This link joins the shoulder and elbow joints of a 6 kg welding robot. Datum: shoulder axis and its reducer's output face; y points to the turret, z to the elbow, x forward.

- Shoulder output: 160 mm spigot, twelve M12 on 130 mm, 8 mm dowel; peak 3,060 N·m
- Elbow output at z 760, y +73: 112 mm spigot, nine M10 on 82 mm, 8 mm dowel; peak 1,029 N·m
- Turret's side face at y +28, elbow's at y +100
- Fixed reducer cases to clear, with their screw heads: at the shoulder 186 mm across from y +6 and 221 mm from y +23; at the elbow 133 mm from y +79 and 159 mm from y +97
- Turret buffers to strike: at x 17, z −305, y −13 (162° forward); at x −355, z −206, y +3 (101° back)
- Carries an elbow buffer (M8, facing forward at x 62, z 548, y −12) and a 34 mm stop-pin shank (x −12, z 620, seat y +73)
- 8 mm gauge-pin holes at x −51, z 120 and x 0, z 670
- A 16 mm cable bundle runs along it, protected but accessible
- Each reducer has a grease port through the link on its axis (M10 × 1 plug); the bundle's earth wire ends on the link at an M5 screw
- Low mass; spatter; 400 yearly

Every kilogram here loads the shoulder, so the arm is A356 aluminium, heat treated at the foundry. Sand casting suits 400 a year and allows a hollow section.

Between the joints a closed box resists twist. Its core is 52 mm deep, with a 9 mm wall on the outside and at least 7 mm towards the turret. Three 64 mm windows support the core. Outside the box lies a 30 mm deep cable channel, closed by a flat cover.

The hubs are solid: 16 mm under the M12 screws and 11 mm under the M10. Friction carries 12 × 55,000 × 0.065 × 0.12 = 5.1 kN·m at the shoulder. Each M12 screw has a counterbore wide enough for a 24 mm washer, which lowers the seat pressure from about 495 to 178 MPa.

Both reducer seats are milled in one set-up, which keeps the axes parallel. The dowels sit in radial slots, so only the spigots centre. A lug on the front edge meets the forward buffer.

CAD program (FreeCAD, mm):

```python
"""Lower arm. x and z are the brief's, but y = 0 lies 85 mm from the shoulder reducer's output face, towards the turret: that face is at y = -85 here, and the brief's y is this y + 85."""

import math
import FreeCAD as App
import Part
from FreeCAD import Vector


class Cycloidal:
    def __init__(self, body, out, out_pcd, out_count):
        self.body, self.out, self.out_pcd, self.out_count = body, out, out_pcd, out_count


CENTRE = ((0, 0),)
PITCH = {3: 0.5, 4: 0.7, 5: 0.8, 6: 1, 8: 1.25, 10: 1.5, 12: 1.75, 16: 2, 18: 1}  # coarse, but for M18
CLEAR = {3: 3.4, 4: 4.5, 5: 5.5, 6: 6.6, 8: 9, 10: 11, 12: 13.5}


def polar(radius, angle, centre=(0, 0)):
    return centre[0] + radius * math.cos(math.radians(angle)), centre[1] + radius * math.sin(math.radians(angle))


def ring(pcd, count, start=0, centre=(0, 0)):
    return [polar(pcd / 2, start + 360 * k / count, centre) for k in range(count)]


def grid(us, vs):
    return [(u, v) for u in us for v in vs]


def oblong(u0, u1, v0, v1, radius=0):
    """An outline is a list of corners (u, v, radius), anticlockwise."""
    return [(u0, v0, radius), (u1, v0, radius), (u1, v1, radius), (u0, v1, radius)]


def swung(corners, angle):
    """An outline turned about the origin."""
    return [(*polar(v, angle + 90, polar(u, angle)), radius) for u, v, radius in corners]


# A cut is (kind, size, at, top, floor, lead).
def faced(corners, top, floor):
    """An open face, cut from the level of its stock to its own."""
    return "face", corners, CENTRE, top, floor, 0


def pocket(corners, top, floor):
    return "pocket", corners, CENTRE, top, floor, 0


def recess(d, top, floor, at=CENTRE):
    return "recess", d, at, top, floor, 0


def seat(d, top, floor, at=CENTRE, lead=0.8):
    """An H7 bore with a lead-in."""
    return "seat", d, at, top, floor, lead


def drilled(d, at, top, floor):
    return "drill", d, at, top, floor, 0


def reamed(d, at, top, floor):
    return "ream", d, at, top, floor, 0


def tapped(m, at, top, floor, pitch=None):
    return "tap", (m, pitch or PITCH[m]), at, top, floor, 0


ARM_LENGTH = 760
DRAFT, STOCK = 1.2, 3  # machining stock; the castings' upright walls get draft
SLIP = 0.04
LINK_DOWEL = (8, 16)
SLOT_LENGTH, SLOT_CORNER = 1.4, 0.45  # of a dowel's slot, in diameters
WASHER = {4: (4.3, 9, 0.8), 6: (6.4, 12, 1.6), 8: (8.4, 16, 1.6), 10: (10.5, 20, 2), 12: (13, 24, 2.5)}  # ISO 7089, 300 HV
ZERO_PIN = 8
REDUCER_2 = Cycloidal(186, 160, 130, 12)
REDUCER_3 = Cycloidal(133, 112, 82, 9)
ARM_BUNDLE_SCREW = 14.5


def carrier_dowel(r, start=0, centre=(0, 0)):
    """The dowel hole of a cycloidal carrier lies between its first two screws."""
    return [polar(r.out_pcd / 2, start + 180 / r.out_count, centre)]


def dowel_slot(d, at, top, floor, centre=(0, 0)):
    """A piece is centred by its spigot, or by its first dowel. This dowel only clocks it, in a slot that points at that centre"""
    length, width, corner, radius = SLOT_LENGTH * d, d + SLIP, SLOT_CORNER * d, math.dist(at, centre)
    slot = swung(oblong(radius - length / 2, radius + length / 2, -width / 2, width / 2, corner), math.degrees(math.atan2(at[1] - centre[1], at[0] - centre[0])))
    return pocket([(centre[0] + u, centre[1] + v, r) for u, v, r in slot], top, floor)


STOP_SOCKET = 34
STOP_SCREWS = ring(44, 2)
J2_ZERO = (-51, 120)
J2_OUTPUT = -85
J3_AT = (0, ARM_LENGTH)
ARM_OUTLINE = [(0, 0, 103), (110, 125, -60), (350, 470, -300), (*J3_AT, 91), (74, 500, 200), (58, 160, 200)]
ARM_POCKET = [(0, 0, 88), (108, 128, -78), (350, 470, -320), (*J3_AT, 66), (74, 500, 180), (58, 160, 180)]
ARM_PARTING, ARM_FACE, CHANNEL_FLOOR, COVER_SPAN = -63, -158, -128, (140, 590)
ARM_OUTER = [(ARM_PARTING + 5, -130, 0), (ARM_PARTING + 5, 880, 0), (-73, 880, 0), (-73, 730, 120), (ARM_FACE - STOCK, 598, 30),
             (ARM_FACE - STOCK, 132, 25), (-124, 66, 60), (-124, -130, 0)]
ARM_INNER = [(-80, -130, 0), (-60, -130, 0), (-60, 525, 150), (11, 690, 60), (11, 880, 0), (-80, 880, 0)]
ARM_FLOOR = [(-180, -110, 0), (-118, -110, 0), (-118, 132, 8), (CHANNEL_FLOOR, 144, 8), (CHANNEL_FLOOR, 590, 8), (-82, 600, 10),
             (-38, 705, 60), (-38, 860, 0), (-180, 860, 0)]
ARM_CORE = [(-131, 150, 15), (40, 150, 15), (40, 575, 15), (-104, 575, 15), (-118, 500, 100)]
ARM_CORE_Y, ARM_WINDOWS, ARM_WINDOW_D = (-119, -67), grid((-45,), (240, 365, 490)), 64
ARM_CLIPS, ARM_WAYS = [(-35, 160), (-45, 303), (-55, 428), (-62, 570)], [oblong(-75, 5, 120, 170), oblong(-95, -30, 560, 620)]
ARM_COVER_SCREWS = [(34, 165), (34, 365), (46, 578), (-126, 165), (-116.5, 365), (-101, 578)]
J2_SKIRT, J2_PLATE, J2_LEDGE, J2_CAP = 242, -101, -116, 168
J3_OUTPUT = -12
J3_PLATE = -23
J3_LEDGE = -36
J3_CAP = 118
J2_CAP_SCREWS, J3_CAP_SCREWS = ring(160, 3, 105), ring(110, 3, 100, J3_AT)
ARM_LUG, ARM_LUG_Y = [(40, 215, 0), (76, 288, 5), (62, 300, 5), (40, 300, 0)], -115
J3_BUFFER_AT, J3_BUFFER_SEAT = (-97, 548), 62
ARM_PILOT, J2_PLUG_SEAT, J3_PLUG_SEAT, J3_ZERO = 5, -111, -31, 90
J2_SCREWS, J3_SCREWS = ring(REDUCER_2.out_pcd, REDUCER_2.out_count), ring(REDUCER_3.out_pcd, REDUCER_3.out_count, 0, J3_AT)
J2_DOWEL, J3_DOWEL = (carrier_dowel(r, -360 / r.out_count, at) for r, at in ((REDUCER_2, (0, 0)), (REDUCER_3, J3_AT)))
J3_STOP_AT = (-12, 620)
J3_STOP_FACE = -12
J3_STOP_FLOOR = -59
HOLLOW_RIB = [(-72, 592, 0), (-58, 592, 0), (-38, 708, 3), (-52, 716, 3)]
ARM_EARTH_AT, ARM_EARTH_SEAT = (4, 405), -132
ARM_CUTS = {
    "+Y": [*(feature for r, level, at, dowel in ((REDUCER_2, J2_OUTPUT, CENTRE, J2_DOWEL), (REDUCER_3, J3_OUTPUT, [J3_AT], J3_DOWEL)) for feature in (
               recess(r.body + 6, level + ARM_PILOT + STOCK, level + ARM_PILOT, at), seat(r.out, level + ARM_PILOT, level, at, 0.5),
               dowel_slot(LINK_DOWEL[0], *dowel, level, level - 8.5, *at))),
           drilled(CLEAR[12], J2_SCREWS, J2_OUTPUT, J2_LEDGE - STOCK), drilled(CLEAR[10], J3_SCREWS, J3_OUTPUT, J3_LEDGE - STOCK),
           recess(58, -4, J3_STOP_FACE, [J3_STOP_AT]), seat(STOP_SOCKET, J3_STOP_FACE, J3_STOP_FLOOR, [J3_STOP_AT]),
           tapped(5, [(J3_STOP_AT[0] + x, J3_STOP_AT[1] + z) for x, z in STOP_SCREWS], J3_STOP_FACE, J3_STOP_FACE - 14),
           recess(19, 8, -3, [(0, ARM_LENGTH - J3_ZERO)]), reamed(ZERO_PIN, [(0, ARM_LENGTH - J3_ZERO)], -3, -57),
           reamed(ZERO_PIN, [J2_ZERO], ARM_INNER[1][0], -120),
           pocket(oblong(-166, -140.5, 120, 200, 10.5), ARM_PARTING + 3, ARM_PARTING - 13)],  # the last: the gate's land
    "-Y": [faced(oblong(-145, 70, 120, 610), ARM_FACE - STOCK, ARM_FACE),
           recess(J2_CAP + 1, -119, J2_LEDGE), recess(WASHER[12][1] + 2, J2_LEDGE, J2_PLATE, J2_SCREWS), recess(16, J2_LEDGE, J2_PLUG_SEAT),
           recess(J3_CAP + 1, -44, J3_LEDGE, [J3_AT]), recess(WASHER[10][1] + 3, J3_LEDGE, J3_PLATE, J3_SCREWS), recess(16, J3_LEDGE, J3_PLUG_SEAT, [J3_AT]),
           tapped(4, ARM_COVER_SCREWS, ARM_FACE, -148), tapped(3, J2_CAP_SCREWS, J2_LEDGE, -108), tapped(3, J3_CAP_SCREWS, J3_LEDGE, -27),
           tapped(5, [(x + ARM_BUNDLE_SCREW, z) for x, z in ARM_CLIPS], CHANNEL_FLOOR, -117),
           recess(29, ARM_EARTH_SEAT - 2, ARM_EARTH_SEAT, [ARM_EARTH_AT]), tapped(5, [ARM_EARTH_AT], ARM_EARTH_SEAT, -117),
           tapped(10, CENTRE, J2_PLUG_SEAT, J2_OUTPUT + 3, 1), tapped(10, [J3_AT], J3_PLUG_SEAT, J3_OUTPUT + 3, 1)],
    "+X": [recess(38, J3_BUFFER_SEAT + STOCK, J3_BUFFER_SEAT, [J3_BUFFER_AT]), tapped(8, [J3_BUFFER_AT], J3_BUFFER_SEAT, 48)]}


def on(axis, u=0, v=0, level=0):
    """The point (u, v) at a level of the axis X or Y."""
    return Vector(level, u, v) if axis == "X" else Vector(u, level, v)


def closed(arcs, axis, level):
    """The edges of a chain of corners and arcs (start, middle, end), joined by straight lines."""
    arcs = [[on(axis, p.x, p.y, level) for p in arc] for arc in arcs]
    edges = []
    for arc, after in zip(arcs, arcs[1:] + arcs[:1]):
        if len(arc) == 3:
            edges.append(Part.Arc(*arc).toShape())
        if (after[0] - arc[-1]).Length > 1e-6:
            edges.append(Part.makeLine(arc[-1], after[0]))
    return edges


def outline(corners, inset=0):
    """A polygon with rounded corners, drawn in by inset."""
    arcs = []
    for before, corner, after in zip(corners[-1:] + corners, corners, corners[1:] + corners[:1]):
        at = Vector(corner[0], corner[1], 0)
        come = (at - Vector(before[0], before[1], 0)).normalize()
        go = (Vector(after[0], after[1], 0) - at).normalize()
        half = math.atan2(come.cross(go).z, come.dot(go)) / 2
        inward = Vector(0, 0, 1).cross(come + go).normalize()
        at = at + inward * (inset / math.cos(half))
        radius = max(corner[2] - math.copysign(1, half) * inset, 0) if corner[2] else 0
        leg, rise = radius * abs(math.tan(half)), math.copysign(radius, half) * (1 / math.cos(half) - 1)
        arcs.append([at - come * leg, at + inward * rise, at + go * leg] if radius else [at])
    return arcs


def girdle(circles, inset=0):
    """The outline that runs anticlockwise round circles (u, v, radius); a negative radius is a hollow."""
    ways = [math.degrees(math.atan2(b[1] - a[1], b[0] - a[0]) - math.acos((a[2] - b[2]) / math.dist(a[:2], b[:2])))
            for a, b in zip(circles, circles[1:] + circles[:1])]
    arcs = []
    for circle, come, go in zip(circles, ways[-1:] + ways, ways):
        turn = (go - come) % 360 - 360 * (circle[2] < 0)
        arcs.append([Vector(*polar(circle[2] - inset, come + turn * k / 2, circle), 0) for k in range(3)])
    return arcs


def wall(near, far):
    """The plane or cone between two edges of a drafted outline."""
    a0, a1, b0, b1 = [edge.valueAt(t) for edge in (near, far) for t in (edge.FirstParameter, edge.LastParameter)]
    if isinstance(near.Curve, Part.Circle):
        angle = math.degrees(near.LastParameter - near.FirstParameter)
        return Part.makeLine(a0, b0).revolve(near.Curve.Center, near.Curve.Axis, angle)
    return Part.Face(Part.makePolygon([a0, a1, b1, b0, a0]))


def rim(solid, y):
    """The edges that lie at a level of y."""
    return [e for e in solid.Edges if all(abs(v.Y - y) < 1e-5 for v in e.Vertexes)]


def prism(axis, corners, start, end, draft=0, form=outline):
    """An outline drawn along an axis from level start to end. It narrows by draft."""
    near = closed(form(corners), axis, start)
    base = Part.Face(Part.Wire(near))
    if not draft:
        return base.extrude(on(axis, level=end - start))
    far = closed(form(corners, abs(end - start) * math.tan(math.radians(draft))), axis, end)
    walls = [wall(a, b) for a, b in zip(near, far)]
    return Part.makeSolid(Part.makeShell([base, Part.Face(Part.Wire(far)), *walls]))


def boss(x0, x1, z0, z1, radius, start, end, edge):
    """A block on the arm's +x flank, drawn along -y from level start to end. It narrows by DRAFT, and its far edge is rounded; its side at x0 is inside the arm."""
    draft = math.radians(DRAFT)
    hub = radius - (edge + (start - end - edge) * math.sin(draft)) / math.cos(draft)
    bend = [Vector(hub + edge * math.cos(t), end + edge - edge * math.sin(t), 0) for t in (draft, (draft + math.pi / 2) / 2, math.pi / 2)]
    top, foot = Vector(0, start, 0), Vector(0, end, 0)
    profile = Part.Face(Part.Wire([
        Part.makeLine(top, Vector(radius, start, 0)),
        Part.makeLine(Vector(radius, start, 0), bend[0]),
        Part.Arc(*bend).toShape(),
        Part.makeLine(bend[2], foot),
        Part.makeLine(foot, top)]))

    length, width = x1 - radius - x0, z1 - z0 - 2 * radius
    core = Part.makeBox(length, start - end, width, Vector(x0, end, z0 + radius))
    sides = [profile.extrude(Vector(0, 0, width)).translated(Vector(x1 - radius, 0, z0 + radius))]
    for z, way in ((z0 + radius, 1), (z1 - radius, -1)):
        corner, axis = Vector(x1 - radius, 0, z), Vector(0, way, 0)
        sides.append(profile.revolve(Vector(0, 0, 0), axis, 90).translated(corner))
        sides.append(profile.rotated(Vector(0, 0, 0), axis, 90).extrude(Vector(-length, 0, 0)).translated(corner))
    return core.multiFuse(sides).removeSplitter()


def turned(profile, axis, at=(0, 0), seam=1):
    """A turned solid from points (radius, level). The seam of its wall is on the side of +z, or of -z if seam is -1."""
    points = [on(axis, 0, seam * r, level) for r, level in profile]
    face = Part.Face(Part.makePolygon(points + points[:1]))
    return face.revolve(Vector(0, 0, 0), on(axis, level=1), 360).translated(on(axis, *at))


def rod(d, at, start, end, draft=0, edge=0, seam=1):
    """A disc drawn along y from level start to end. It narrows by draft, and its far edge is rounded."""
    far = d / 2 - abs(end - start) * math.tan(math.radians(draft))
    solid = turned([(0, start), (d / 2, start), (far, end), (0, end)], "Y", at, seam)
    return solid.makeFillet(edge, rim(solid, end)) if edge else solid


def pilot_hole(kind, size):
    """The drill under a tap or reamer, and how much deeper its full diameter goes."""
    return (round((size[0] - size[1]) * 10 + 0.01) / 10, 2 * size[1]) if kind == "tap" else (size - 0.2, 1)


def machine(part, sides):
    """Takes the faces, seats and holes of each side off the part."""
    for side, features in sides.items():
        axis, up = side[1], 1 if side[0] == "+" else -1
        for kind, size, at, level, floor, lead in features:
            top = level + up * 0.5
            if kind in ("face", "pocket"):
                part = part.cut(prism(axis, size, floor, top))
                continue
            r = (size[0] if kind == "tap" else size) / 2
            mouth = [(r + lead + 0.5, top), (r, level - up * lead)] if lead else [(r, top)]
            end = [(r, floor - up), (0, floor - up)] if kind == "drill" else [(r, floor), (0, floor)]
            if kind in ("tap", "ream"):
                drill, deeper = pilot_hole(kind, size)
                end = [(r, floor), (drill / 2, floor), (drill / 2, floor - up * deeper), (0, floor - up * (deeper + drill / 2 * math.tan(math.radians(20))))]
            tool = turned([(0, top), *mouth, *end], axis)
            part = part.cut([tool.translated(on(axis, *place)) for place in at])
    return part.removeSplitter()


def lower_arm_form():
    arm = prism("Y", ARM_OUTLINE, ARM_PARTING, -170, DRAFT, form=girdle)
    arm = arm.common(prism("X", ARM_OUTER, -200, 200)).Solids[0]
    # the outer rim, without the smooth joints that run along x
    arm = arm.makeFillet(8, [e for e in arm.Edges if all(v.Y < ARM_PARTING - 5 for v in e.Vertexes) and e.BoundBox.ZLength > 0.01])

    # the inner flank sweeps over to the elbow
    inner, floor = prism("X", ARM_INNER, -200, 200), prism("X", ARM_FLOOR, -200, 200)
    flank = prism("Y", ARM_OUTLINE, ARM_PARTING, 20, DRAFT, form=girdle).common(inner)
    arm = arm.fuse(flank).removeSplitter()
    for shape in (rod(J2_SKIRT, (0, 0), ARM_PARTING, -92, DRAFT, 6),
                  rod(J2_SKIRT, (0, 0), ARM_PARTING, -60, DRAFT),
                  prism("Y", ARM_LUG, ARM_PARTING, ARM_LUG_Y, DRAFT),
                  boss(40, J3_BUFFER_SEAT + STOCK, J3_BUFFER_AT[1] - 23, J3_BUFFER_AT[1] + 23, 6, ARM_PARTING, -121, 4)):
        arm = arm.fuse(shape).removeSplitter()

    # the hubs' hollows and the cable channel, with a cross rib under each end of the cover
    hollow = prism("Y", ARM_POCKET, -165, -30, 1.5, form=girdle).common(floor)
    for z, way in zip((COVER_SPAN[0] + 4, COVER_SPAN[1] - 18), ARM_WAYS):
        hollow = hollow.cut(prism("Y", oblong(-160, way[0][0], z, z + 12, 4), -120, -170, 1.5))
        hollow = hollow.cut(prism("Y", oblong(way[1][0], 90, z, z + 12, 4), -120, -170, 1.5))
    arm = arm.cut(hollow).removeSplitter()

    arm = arm.fuse(rod(24, ARM_EARTH_AT, CHANNEL_FLOOR + 1, ARM_EARTH_SEAT - 2, 10)).removeSplitter()
    arm = arm.fuse(rod(66, J3_STOP_AT, -45, J3_STOP_FACE + STOCK, DRAFT)).removeSplitter()

    # a rib along the rear of the upper hollow
    rib = prism("Y", HOLLOW_RIB, -36, -110, 1.5)
    rib = rib.cut(floor.translated(Vector(0, -14, 0))).cut(inner.cut(floor))
    arm = arm.fuse(rib).removeSplitter()

    for r, level, at, skirt, top in ((REDUCER_2, J2_OUTPUT, (0, 0), 226, -55), (REDUCER_3, J3_OUTPUT, J3_AT, 166, 15)):
        arm = arm.cut(rod(skirt, at, top, level + ARM_PILOT + STOCK, 2, 3, seam=-1))
        arm = arm.cut(rod(r.out - 2 * STOCK, at, top, level + STOCK, 2, 2, seam=-1))
    return arm.removeSplitter()


def lower_arm_room():
    """The box section behind the cable channel"""
    room = prism("Y", ARM_CORE, *ARM_CORE_Y)
    room = room.makeFillet(5, rim(room, ARM_CORE_Y[0]) + rim(room, ARM_CORE_Y[1]))
    windows = [rod(ARM_WINDOW_D, at, ARM_CORE_Y[0] + 5, CHANNEL_FLOOR - 1) for at in ARM_WINDOWS]
    return room.multiFuse(windows).removeSplitter()


arm = lower_arm_form().cut(lower_arm_room())
result = machine(arm, ARM_CUTS)
Part.show(result)
```
